In a two-finger gripper, a motor turns a screw and a nut draws a crosspiece upward, which swings the fingers shut. The part wanted here carries motor, guides and fingers. Heights are from the motor's face, down; sideways distances are from the screw.

- Motor: 42 mm square, pilot 22 × 2 mm, four M3 threads on a 31 mm square.
- Two blocks beside the motor are held by four M4 screws from above, on 62 × 46 mm.
- Two 4 mm guide pins, 16 mm to either side, across the fingers' line.
- Finger carriers: 22 mm wide, turning on 3 mm pins, 40 out and 29 down.
- The crosspiece rises until its top is 7 down, and this part must stop it there. The nut's 22 mm flange stands 3.5 above the crosspiece.
- Thrust: 220 N.
- Need: 100 a year. Fingers come near the edges.

The finger pivots must be parallel to each other and square to the screw, or the fingers miss. So plate and bearings are one piece, milled from a 6061 block, with the ears reamed in line.

The plate is 92 × 60 × 7 mm. Its underside lies 7 mm down, where it stops the crosspiece on a broad face. The nut's flange arrives first, so a pocket 23 mm across and 4.5 deep lets it in with 1 mm to spare. The 2.5 mm left above still holds the motor's 2 mm pilot.

Four ears, 4 mm thick, reach 27 mm below the plate. Each pair stands 22.6 mm apart, 0.6 more than the finger carrier. The pivot holes are 2.98 mm, so the pins sit tight here and the carriers turn on them.

The motor's screws are countersunk from below, out of the crosspiece's way. Tumbling breaks the edges.

CAD program (CadQuery, mm):

```python
"""Palm. z points up, and the motor's face lies at z = -76, so that 7 down is z = -83; the fingers' line is x."""

import cadquery as cq

CLEARANCE = {3: 3.4, 4: 4.5, 5: 5.5, 6: 6.6, 8: 9.0, 10: 11.0, 16: 17.0}
SUNK_HEAD = 2.24  # ISO 10642 head, in thread diameters
SLIP = 0.05  # on the diameter of the hole for the motor's pilot
PIN_FIT = 0.02  # a hole for a ground pin is so much under size to hold it, or over size to let it slide
BODY, BODY_TOP, BODY_R, BODY_SCREWS = (78, 60, 45), -31, 5, (62, 46)
MOTOR_PILOT = 22
MOTOR_SCREWS = 31
PALM_Z, PALM_T, PALM_EAR_T = BODY_TOP - BODY[2], 7, 4
FINGER_PIVOT = (40, -105)
GUIDE_Y = 16
NUT_ROOM = (23, 4.5)
HOLDER_W = 22

PALM_BOTTOM = PALM_Z - PALM_T
PIN_3 = 3

x, z = FINGER_PIVOT
top = cq.Workplane("XY", origin=(0, 0, PALM_Z))
below = cq.Workplane(cq.Plane(origin=(0, 0, PALM_BOTTOM), xDir=(1, 0, 0), normal=(0, 0, -1)))
side = cq.Workplane("XZ", origin=(0, -BODY[1] / 2, 0))

part = (
    cq.Workplane("XY", origin=(0, 0, PALM_BOTTOM))
    .box(2 * (x + 6), BODY[1], PALM_T, centered=(True, True, False))
    .edges("|Z")
    .fillet(BODY_R)
)

# ears for the finger holders
part = (
    part.copyWorkplane(below)
    .rarray(2 * x, HOLDER_W + 0.6 + PALM_EAR_T, 2, 2)
    .rect(12, PALM_EAR_T)
    .extrude(PALM_BOTTOM - z + 5)
)
part = part.copyWorkplane(side).pushPoints([(-x, z), (x, z)]).hole(PIN_3 - PIN_FIT)

part = part.copyWorkplane(top).pushPoints([(0, 0)]).hole(MOTOR_PILOT + SLIP)
part = part.copyWorkplane(below).pushPoints([(0, 0)]).hole(*NUT_ROOM)
part = (
    part.copyWorkplane(below)
    .rarray(MOTOR_SCREWS, MOTOR_SCREWS, 2, 2)
    .cskHole(CLEARANCE[3], SUNK_HEAD * 3, 90)
)
part = part.copyWorkplane(top).rarray(*BODY_SCREWS, 2, 2).hole(4)
part = part.copyWorkplane(top).pushPoints([(0, -GUIDE_Y), (0, GUIDE_Y)]).hole(4 - PIN_FIT)

result = part
```
